A 12 kg battery slides into a vehicle from behind, where nobody can reach its front end. Two of these parts hold that end down.

- The battery's flange is 3 mm thick and lies on a tray. An open slot in it, 10 mm wide, slides round the part.
- The part stands on the tray, which is 4 mm thick with a 5.5 mm hole. Below it is an M5 thread, at least 10 mm deep.
- The battery's side wall rises 8 mm from the hole's axis.
- The flange must slide in and out freely for the vehicle's whole life, with the part tightened down at 5 kN.
- Upward load: 180 N each, from bumps.
- 800 a year.

Tightening must clamp the part and not the flange. So it is a small headed bush: its neck stands on the tray through the slot, and its head hangs over the flange.

The neck is 9 mm across in the 10 mm slot and 3.3 mm tall, which leaves 0.3 mm above the flange. With a 5.5 mm bore for the M5 screw it has 40 mm² of section, so 5 kN presses it with 125 MPa, within S235's yield.

The head is 15 mm across. It overlaps the flange by 2.5 mm on each side of the slot and misses the battery's wall by 0.5 mm. A 0.5 mm chamfer under its rim helps the flange in. The whole part is 6 mm high.

All of it is round, so it is turned from bar, drilled and parted off, then zinc plated.

The part in FreeCAD (millimetres):

```python
"""Keeper. A fork of the battery's flange slides under its head."""

import FreeCAD as App
import Part
from FreeCAD import Vector

STRIP = 3
LEAD_IN = 0.5
KEEPER_D, KEEPER_NECK, KEEPER_H, KEEPER_PLAY = 15, 9, 6, 0.3
CLEAR = {3: 3.4, 4: 4.5, 5: 5.5, 6: 6.6, 8: 9, 10: 11}


def turned(points):
    """Revolves an outline of (radius, z) about z."""
    section = Part.makePolygon([Vector(r, 0, z) for r, z in points + points[:1]])
    return Part.Face(section).revolve(Vector(0, 0, 0), Vector(0, 0, 1), 360)


bore, neck, head, under = CLEAR[5] / 2, KEEPER_NECK / 2, KEEPER_D / 2, STRIP + KEEPER_PLAY
keeper = turned([(bore, 0), (neck, 0), (neck, under), (head - LEAD_IN, under), (head, under + LEAD_IN), (head, KEEPER_H), (bore, KEEPER_H)])

result = keeper
Part.show(result)
```
